- Keeps a flap servo in its pocket under a drone's wing, flush with the underside.
- Datum: centre of the pocket; x aft, y along the flap's hinge line.
- Frame round the servo: 29 mm in x, 40 in y, corners of 3 mm. Its face lies 0.8 mm inside the wing's underside. The opening in the wing skin is 0.3 mm larger all round.
- The frame has pilot holes for 2.2 mm thread-forming screws at x ±11, y ±17.2.
- The servo's shaft lies along y at x −5, 4 mm above the cover's inner face. Its arm, 1.5 mm thick and about 5 mm wide, passes through the cover at y 11.75. It swings 45° aft and 37° forward.
- The servo must come out in the field.
- Load: the 9 g servo, its torque of up to 0.28 N m about the shaft, and scrapes from grass. Only pocket and cover hold the servo's case, which is 23.5 mm long in x and 17.5 in y. Salt spray.
- 400 a year.

It is a flat lid, so I have it laser-cut from 0.8 mm aluminium 5052-H32 sheet, tough enough for grass and, at 2.3 g, light enough to need four of. It is deburred and then anodised, edges and all, against the salt. The outline matches the frame exactly, 29 x 40 mm, which leaves the skin's 0.3 mm as the gap round it. Four 2.4 mm holes pass the screws.

The slot for the arm decides the rest. Where the arm crosses the sheet it reaches about 8.2 mm behind the shaft at full swing aft, and 6.7 mm ahead of it at full swing forward. A slot 18 mm long, centred 1.2 mm behind the shaft, clears both ends by a millimetre or more. It is 2.5 mm wide for a 1.5 mm arm, so half a millimetre stays on each side and little grass gets in. Water may enter; the servo is sealed by itself. The outline is symmetrical, so the same piece turned over serves the other wing.

The servo's torque decides the material. At 0.28 N m one end of the 23.5 mm case presses on the cover with about 12 N. In polycarbonate of the same thickness, half the cover's width, hung on two screws 34.4 mm apart, would bend by about 3 mm under that, so the servo would rock in its pocket and leave the flap play. The aluminium is about 30 times as stiff: it bends by one or two tenths of a millimetre, for 1.3 g more a piece.

The model, in OpenSCAD:

```openscad
/* Servo cover. The origin lies straight below the flap's hinge line, 20 mm aft of the pocket's centre, and halfway through the sheet; z points up into the wing. */

$fn = 96;

CLEAR = 2.4;  // clearance holes, M2
SERVO_X = -25;
SERVO_SIZE = [23.5, 17.5, 8];
SERVO_GAP = 3;
FRAME_FROM = -34.5;
FRAME_TO = -5.5;
FRAME_LENGTH = 40;
COVER_T = 0.8;  // aluminium 5052-H32; polycarbonate this thin would let the servo rock
COVER_SCREW_Y = 17.2;

module rounded_rectangle(length, width, r) {
    offset(r = r)
        square([length - 2 * r, width - 2 * r], center = true);
}

module servo_window() {
    translate([(FRAME_FROM + FRAME_TO) / 2, 0])
        rounded_rectangle(FRAME_TO - FRAME_FROM, FRAME_LENGTH, 3);
}

ARM_Y = SERVO_GAP + SERVO_SIZE[1] / 2;  // from the servo frame's middle
COVER_SCREWS = [for (x = [-9, -31], k = [-1, 1]) [x, k * COVER_SCREW_Y]];

linear_extrude(height = COVER_T, center = true)
    difference() {
        servo_window();
        for (p = COVER_SCREWS)
            translate(p)
                circle(d = CLEAR);
        translate([SERVO_X + 1.2, ARM_Y])
            rounded_rectangle(18, 2.5, 0.8);
    }
```
